The two side plates of a small tube pump must be held parallel and 94 mm apart, with the front one carried by the rear one alone. Seen from the rotor's axis (y to the right, z up), the free room lies between the rotor's discs, which reach y 16, and a cassette that begins at y 38; tubes pass below with their tops at z -10.7, and another cassette half hangs above at z 3.2. Both plates have countersunk M4 holes at y 22 and 32, z -5, and their screws reach 7 mm past the inner face. A hand may press down on the front plate with 30 N; the pump is built 1,000 times a year.

The room left between rotor, tubes and cassette is a flat slot, so the part is a plain bar: 94 mm long, 20 mm wide and 8 mm high. It keeps 1 mm from the discs and the lower cassette half, 1.7 mm from the tubes and 4.2 mm from the upper half.

I mill it from 6061, because its two end faces set both the distance and the parallelism of the side plates, and so the rotor's bearings. Anodising protects it from drips.

As a cantilever under 30 N it bends 30 x 94³ / (3 x 69,000 x 853) = 0.14 mm, at 13 MPa. While pumping it carries little but the front plate and half a cassette, a few newtons, and the bend is then about a hundredth of a millimetre.

Each end has two M4 threads 8.5 mm deep, longer than the screws' reach. With two screws 10 mm apart, a plate cannot turn on the bar.

The part in build123d (millimetres):

```python
"""Bridge."""

from build123d import *

UP = (0, 0, 1)
DOWN = (0, 0, -1)
FRONT = (1, 0, 0)
BACK = (-1, 0, 0)
CUT = Mode.SUBTRACT
PITCH = {2: 0.4, 3: 0.5, 4: 0.7, 5: 0.8}
SPAN = 94
BRIDGE_Y, BRIDGE_Z, BRIDGE_SCREWS = (17, 37), (-9, -1), (22, 32)


def at(way, points):
    """Places whose z axis points that way."""
    return [Plane(p, x_dir=UP if way[2] == 0 else FRONT, z_dir=way).location for p in points]


def slab(x, y, z, r=0, taper=0, mode=Mode.ADD):
    """A block between the given limits, with upright corners of radius r; it narrows from z[0] to z[1] by taper."""
    face = Face.make_rect(x[1] - x[0], y[1] - y[0], Plane((sum(x) / 2, sum(y) / 2, z[0]), FRONT, UP if z[1] > z[0] else DOWN))
    extrude(face.fillet_2d(r, face.vertices()) if r else face, abs(z[1] - z[0]), taper=taper, mode=mode)


def rod(d, z, d_end=None, mode=Mode.ADD):
    """A cylinder or cone from z[0] to z[1] at the open locations."""
    with Locations(at(UP if z[1] > z[0] else DOWN, [(0, 0, z[0])])):
        if d_end:
            Cone(d / 2, d_end / 2, abs(z[1] - z[0]), align=(Align.CENTER, Align.CENTER, Align.MIN), mode=mode)
        else:
            Cylinder(d / 2, abs(z[1] - z[0]), align=(Align.CENTER, Align.CENTER, Align.MIN), mode=mode)


def holes(places, d, depth):
    with Locations(places):
        rod(d, (0, -depth), mode=CUT)


def tapped(places, d, depth):
    """Blind threads, with the tap drill's hole under them."""
    holes(places, d, depth)
    holes(places, d - PITCH[d], depth + 3 * PITCH[d])


with BuildPart() as bridge:
    slab((0, SPAN), BRIDGE_Y, BRIDGE_Z)
    for way, x in ((BACK, 0), (FRONT, SPAN)):
        tapped(at(way, [(x, y, sum(BRIDGE_Z) / 2) for y in BRIDGE_SCREWS]), 4, 8.5)

result = bridge.part
```
